We need the operating handle of a two-pole residual current device. It turns on a 2 mm pin; x runs forward from the pin and y up.

The case gives it a round room of 7.25 mm radius, with 10.6 mm between the pin's bosses. The front face is at x = 3.5, and the opening's edges there, at y = ±6.35, must stop the handle. It points 45° down when off and 45° up when on. At rest nothing may stand beyond x = 15, to clear the lid.

A link of 1.8 mm wire, 13.3 mm between its legs, enters from the left with 3.1 mm of straight leg. Its far leg is at (-3.0, 13.0) off and (-3.5, 16.2) on, where it thrusts back with up to 89 N. The handle must stay on by itself.

A return spring, 5.5 mm across with 4.4 mm legs, lies round the right boss from 5.85 mm off the middle; the case wall is at 7.7 mm. It turns the handle off with 3 N·mm. With the handle off, the leg that does so runs from (2.1, 1.6) to (-0.6, 5.1), 7.3 mm off the middle.

Build rate: 100,000 handles a year.

Fingers touch this part while live copper lies behind it, so it is moulded in flame-retardant, glass-filled nylon. It parts at its middle, with 0.6° of draft each way.

A drum of 7 mm radius and 10.4 mm width fills the opening. The stem is 3.9 mm thick, so that it lands on the opening's edges at both ends of the 90° swing. The grip ends 13 mm from the pin.

The link's eye is 3.3 mm from the pin. When on, the link's line passes about 0.6 mm beyond the pin, so its thrust holds the handle on. With the spring's help, switching off takes (89 x 0.6 - 3) / 11 = 4.6 N at the grip, plus friction. The eye bears 89 / (1.8 x 3.1) = 16 MPa.

On the right face a 1.4 mm peg takes the spring's leg, and two low pads keep its coil off the drum. Six through holes core the drum, leaving walls of about 1 to 2 mm over most of it, where a solid one would sink.

CAD program (CadQuery, mm):

```python
"""RCD handle."""

import math
import cadquery as cq

HALF = 8.9
WALL = 1.2
DRAFT = 0.6
SNUG = 0.05
PLAY = 0.1
ROOM = HALF - WALL
PIN_D = 2
HANDLE_AT = (62.5, -13)
DRUM_R = 7
THROW = 90
STEM_T = 3.9
MCB_DRUM_W = 8.2
GRIP_AT = (9.4, 11)
GRIP_R = 2
DRUM_CORES, SPRING_KEEPS = [(1.3, 4.3, angle) for angle in range(125, 326, 50)] + [(0.7, 5.2, 61)], (150, 300)  # radius, reach, angle; angles
PIVOT = (49, 0)
LATCH_R = 10.5
RCD = dict(crank=3.3, link=13.3, wire=1.8)
TORSION_WIRE = 0.3
TORSION_R = 2.6
TORSION_W = 5.85
PEG_R, PEG_AT, HANDLE_PEG = 0.7, 4.7, 80
RCD_DRUM_W = 10.4


def polar(radius, angle, about=(0, 0)):
    return about[0] + radius * math.cos(math.radians(angle)), about[1] + radius * math.sin(math.radians(angle))


def heading(a, b):
    return math.degrees(math.atan2(b[1] - a[1], b[0] - a[0]))


def corner_angle(a, b, opposite):
    return math.degrees(math.acos((a * a + b * b - opposite * opposite) / (2 * a * b)))


LATCH_AT = polar(LATCH_R, 0, PIVOT)
CRANK_OFF = heading(HANDLE_AT, LATCH_AT) - corner_angle(RCD["crank"], math.dist(HANDLE_AT, LATCH_AT), RCD["link"])


def drum_features(body, kind, width):
    """Peg and keeps of the return spring, eyes for pin and link, and coring"""
    side = cq.Workplane("XY", origin=(0, 0, -width / 2))
    peg = side.pushPoints([polar(PEG_AT, HANDLE_PEG)]).circle(PEG_R).extrude(PLAY - ROOM + width / 2, taper=DRAFT)
    keeps = (
        side.pushPoints([polar(TORSION_R + TORSION_WIRE, angle) for angle in SPRING_KEEPS])
        .circle(WALL / 2)
        .extrude(PLAY - TORSION_W + width / 2, taper=DRAFT)
    )
    pin_eye = cq.Workplane("XY").circle(PIN_D / 2 + PLAY).extrude(width / 2, both=True)
    link_eye = (
        cq.Workplane("XY")
        .pushPoints([polar(kind["crank"], CRANK_OFF)])
        .circle(kind["wire"] / 2 + SNUG)
        .extrude(width / 2, both=True)
    )
    body = body.union(peg).union(keeps).cut(pin_eye).cut(link_eye)
    for radius, reach, angle in DRUM_CORES:
        core = cq.Workplane("XY").pushPoints([polar(reach, angle)]).circle(radius)
        body = body.cut(core.extrude(width / 2, both=True, taper=-DRAFT))
    return body


near, far = GRIP_AT
drum = cq.Workplane("XY").circle(DRUM_R).extrude(RCD_DRUM_W / 2, both=True, taper=DRAFT)
grip = (
    cq.Workplane("XY")
    .pushPoints([polar((near + far) / 2, -THROW / 2)])
    .slot2D(far - near + 2 * GRIP_R, 2 * GRIP_R, -THROW / 2)
    .extrude(RCD_DRUM_W / 2, both=True, taper=DRAFT)
)
stem = (
    cq.Workplane("XY")
    .pushPoints([polar(near / 2, -THROW / 2)])
    .slot2D(near + STEM_T, STEM_T, -THROW / 2)
    .extrude(MCB_DRUM_W / 2, both=True, taper=DRAFT)
)
handle = drum_features(drum.union(grip).union(stem), RCD, RCD_DRUM_W)

result = handle
```
